The pane on our vacuum lifter turns about a spindle, level while the pane is upright, and this is the fixed part that the spindle turns in.

Let x = 0 be the front of the lifter's back plate, x positive toward the glass. The spindle's journal is 30 mm and runs from a 50 mm shoulder at x = −10 back to x = −112.3, where a 46 mm washer is bolted on. Two bronze bushes, 36 mm outside and 35 mm long, carry it. A steel flange will be fixed round your rear end, cut to your diameter. Further forward you pass through a ring and a cover that turn with the pane; both have 76 mm holes.

The glass, 300 kg, hangs at x = 64. It can also be tilted flat, and then hangs below you with its whole weight on the washer. It is turned by hand, a few times an hour, outdoors. 60 a year.

The glass overhangs the bearing, so the bushes should stand as far apart as the journal allows. The housing is a plain tube 102 mm long, from x = −112 to −10, with a bush pressed in flush at each end. That leaves 0.3 mm of end play under the washer.

The bushes' centres are 67 mm apart. The pane's 2.94 kN at x = 64 loads the front one with 2.94 × 158.5 / 67 = 7.0 kN, or 6.6 MPa on 35 × 30 mm, light work for bronze. With the pane flat, the washer presses on the tube's rear end with 2.94 kN. Between the chamfers, from 37 to 45 mm across, the steel alone takes that at 5.7 MPa.

The bushes need fresh grease outdoors, and a nipple on this tube between them would be shut in under the turning cover. The grease has to come through the spindle, which has no way in for it yet and must get one before it is made. I ask the spindle's designer for a grease nipple M10x1 in its front end, a 6 mm drilling back to x = −61 and a 4 mm cross hole there, into the 32 mm space between the bushes. The spindle ends at x = 36, so a nipple that stands out 14 mm stays clear of the glass; it is greased with no pane on the cups. The tube stays plain, and its bore between the bushes holds the grease.

The outside is 70 mm, which keeps 3 mm all round inside the turning ring and cover, and leaves a 17 mm wall to weld the flange to. S355 hollow bar gives the shape with little turning and welds well. The 36 mm bore is finished after the flange is welded on, so both bushes stay in line.

CAD program (build123d, mm):

```python
"""Hub housing. z = 0 is its rear end, x = -112 on the lifter, and z runs toward the glass."""

import math
from build123d import *

SIDE = Plane.XZ
BUSH_D = 36
HUB_X = (-112, -10)
HUB_OD = 70


def corner(before, at, after, r):
    """Where an arc of radius r leaves, halves and rejoins the corner at, and its centre."""
    a, b = (before - at).normalized(), (after - at).normalized()
    half = math.radians(a.get_angle(b)) / 2
    inward = (a + b).normalized()
    centre = at + inward * (r / math.sin(half))
    return at + a * (r / math.tan(half)), centre - inward * r, at + b * (r / math.tan(half)), centre


def outline(points):
    """A face through (x, y) corners; a third number rounds that corner."""
    spots = [Vector(*p[:2]) for p in points]
    runs = [corner(spots[k - 1], spots[k], spots[(k + 1) % len(spots)], p[2])[:3] if p[2:] else (spots[k],) for k, p in enumerate(points)]
    edges = []
    for run, following in zip(runs, runs[1:] + runs[:1]):
        if len(run) == 3:
            edges.append(Edge.make_three_point_arc(*run))
        if (following[0] - run[-1]).length > 1e-6:
            edges.append(Edge.make_line(run[-1], following[0]))
    face = Face(Wire(edges))
    return face if face.normal_at().Z > 0 else -face


def half_section(points):
    """The face to revolve about z, through (diameter, z) corners; a third number chamfers that corner."""
    spots, corners = [Vector(p[0] / 2, p[1]) for p in points], []
    for k, p in enumerate(points):
        ends = [spots[k] + (q - spots[k]).normalized() * p[2] for q in (spots[k - 1], spots[(k + 1) % len(spots)])] if p[2:] else [spots[k]]
        corners += [(v.X, v.Y) for v in ends]
    return SIDE * outline(corners)


def ring_section(bore, outside, z0, z1, edge=0.5):
    return half_section([(bore, z0, edge), (outside, z0, edge), (outside, z1, edge), (bore, z1, edge)])


bore = BUSH_D
outside = HUB_OD
length = HUB_X[1] - HUB_X[0]

with BuildPart() as part:
    revolve(ring_section(bore, outside, 0, length), Axis.Z)

result = part.part
```
